Under the belly of a small indoor drone an infrared diode looks straight down to measure height. It is soldered to a board and must never be touched or knocked. Your part shades it from the side and takes the blows when the toy lands on something uneven.

All heights are from the floor the toy stands on. The diode's 3 mm lens points down, with its tip at 4.4 mm and its barrel running up to 8.6 mm. The belly's face is at 4.5 mm. Above it is a round seat, 4.64 mm wide, with three crush ribs whose crests lie on 4.4 mm; it ends at a flat roof at 7.4 mm, with a 3.3 mm hole for the lens. The part goes in from below and must not touch a flat floor. 200,000 a year.

A blow from below has to end in the roof of the seat and not in the diode. The part is therefore a plain tube, 6.5 mm long, whose top bears on that roof; its mouth then hangs 0.9 mm above the floor. It is black PP, injection moulded, because the walls must stop infrared.

The top is 4.6 mm wide, so the seat's ribs crush on it and hold it without glue. It tapers to under 4.5 mm at the mouth, for draft.

Inside, a 2.5 mm aperture runs up for 3 mm and ends 0.5 mm below the lens tip. It cuts off direct light from the lens beyond about 31° from the axis. Above that the bore opens to 3.5 mm at the top, which clears a centred lens by nearly 0.25 mm all round and leaves a wall of 0.55 mm. The lens needs that room: the board has 0.1 mm of play each way on its pins and the diode's legs 0.15 mm in their holes, so the lens can stand 0.15 mm off the axis, where the roof's hole stops it. Even there the bore clears it by nearly 0.1 mm. A bore of about 3.2 mm would be over 0.05 mm too tight all round, and the lens could touch it. The mouth's outer edge is rounded by 0.8 mm, so it slides off an obstacle.

The model, in OpenSCAD:

```openscad
// Floor sleeve. Its mouth lies on z = 0, which is 0.9 mm (STUB_Z) above the floor; its top points up.

$fn = 96;

FINE_DRAFT = 0.6;
LED3 = [3, 3.8, 5.2];  // lens, flange, height
SLEEVE_D = 4.6;
APERTURE_D = 2.5;
STUB_Z = 0.9;
STUB_L = 6.5;
LED_PLAY = 0.3;
BOARD_Z = 9.6;
eps = 0.01;

// The aperture, and behind it room for the diode's lens: at the top 0.1 wider all round than the roof's hole, which stops the lens.
module floor_sleeve_room() {
    bore = (LED3[0] + LED_PLAY) / 2 + 0.1;
    step = BOARD_Z - LED3[2] - STUB_Z - 0.5;
    rotate_extrude()
        polygon([
            [0, -eps],
            [APERTURE_D / 2, -eps],
            [APERTURE_D / 2, 0],
            [APERTURE_D / 2 + 0.05, step],
            [bore - 0.03, step + 0.5],
            [bore, STUB_L],
            [bore, STUB_L + eps],
            [0, STUB_L + eps]
        ]);
}

length = STUB_L;
nose = 0.8;

// Drafted tube, its lower edge rounded with radius nose
module tube() {
    foot = SLEEVE_D / 2 - length * tan(FINE_DRAFT);
    nose_x = foot + nose * tan(FINE_DRAFT) - nose / cos(FINE_DRAFT);
    steps = 24;
    rotate_extrude()
        polygon(concat(
            [[0, 0]],
            [for (i = [0 : steps])
                let (a = -90 + i * (90 - FINE_DRAFT) / steps)
                [nose_x + nose * cos(a), nose + nose * sin(a)]],
            [[SLEEVE_D / 2, length], [0, length]]
        ));
}

difference() {
    tube();
    floor_sleeve_room();
}
```
